The back of a small tilting camera needs a lid that also holds its sensor board in place; 2,000 are made a year for outdoor racing craft. Measured from the pivot along the line of sight, the case's rear face is at -2.5 mm, 25.6 x 24.6 mm with 3.5 mm corners and a 22.6 x 21.6 mm opening, and the board's back face is at 0.5 mm; four tapping screws, 1.7 x 6 mm with 3.2 mm heads 1.4 mm high, pass through the board at ±6.6 mm both ways into the case's bosses, on which the board rests, and a 6 x 2.9 mm socket faces rearward 7 mm above the axis. When the camera is level, two circuit boards have edges 5.2 mm behind the pivot, 4.2 to 5.8 and 11.8 to 13.4 mm below it, and the camera must still tilt at least 10 degrees down.

Tilting down swings the lid's lower half toward the circuit boards, so thickness is the tight dimension. At 1.2 mm the back face lies 3.7 behind the pivot and first touches the upper one at about 13.5 degrees down. The rear edge, rounded to 1 mm, clears the lower board by 0.3.

Screw heads on that face would spoil the clearance. Each sits in a well instead: a 5.6 round post reaching 3 mm forward, hollow from behind, with a 1.2 floor under the head. The posts end on the sensor board, so the same four screws close the lid and clamp the board.

Moulded in ABS, the lid parts at the face that meets the case and has no undercuts, so a plain two-plate mould makes it. Two small lips enter the case with 0.2 of play and locate the lid up and down. A 6.6 x 3.6 window lets the socket through with about 0.3 all round.

The model, in build123d:

```python
"""Camera cover. Four wells sink the screw heads and press the sensor board on its bosses."""

from build123d import *

CASE_W = 25.6
CASE_H = 24.6
CASE_R = 3.5
CASE_WALL = 1.5
DRAFT = 1
CASE_BACK = -2.5
SENSOR_Z = 0.5
SENSOR_SCREW = 6.6
COVER_T, COVER_R, COVER_LIP, WELL_D, WELL_BORE, WELL_FLOOR, COVER_WINDOW = 1.2, 1, 1.2, 5.6, 3.5, 1.2, (6.6, 3.6, 7)
UP = (Align.CENTER, Align.CENTER, Align.MIN)


def square(pitch, y=0):
    return [(a * pitch / 2, y + b * pitch / 2) for a in (1, -1) for b in (-1, 1)]


back, wells = CASE_BACK - COVER_T, square(2 * SENSOR_SCREW)
with BuildPart() as cover:
    with BuildSketch(Plane.XY.offset(CASE_BACK)):
        RectangleRounded(CASE_W, CASE_H, CASE_R)
    extrude(amount=-COVER_T, taper=3 * DRAFT)
    fillet(cover.edges().group_by(Axis.Z)[0], COVER_R)  # swings clear of the lower circuit board
    with Locations(*[(x, y, CASE_BACK) for x, y in wells]):
        Cone(WELL_D / 2, WELL_D / 2 - 0.1, SENSOR_Z - CASE_BACK, align=UP)
    fillet([edge for face in cover.faces().filter_by(Plane.XY) for wire in face.inner_wires() for edge in wire.edges()], COVER_T / 3)
    with Locations(*[(0, side * (CASE_H / 2 - CASE_WALL - 0.7), CASE_BACK) for side in (1, -1)]):
        Box(COVER_WINDOW[0], 1, COVER_LIP, align=UP)
    with Locations(*[(x, y, back) for x, y in wells]):
        Cone(WELL_BORE / 2 + 0.1, WELL_BORE / 2, SENSOR_Z - WELL_FLOOR - back, align=UP, mode=Mode.SUBTRACT)
        Hole(1)
    with Locations((0, COVER_WINDOW[2], back)):
        Box(*COVER_WINDOW[:2], COVER_T, align=UP, mode=Mode.SUBTRACT)

result = cover.part
```
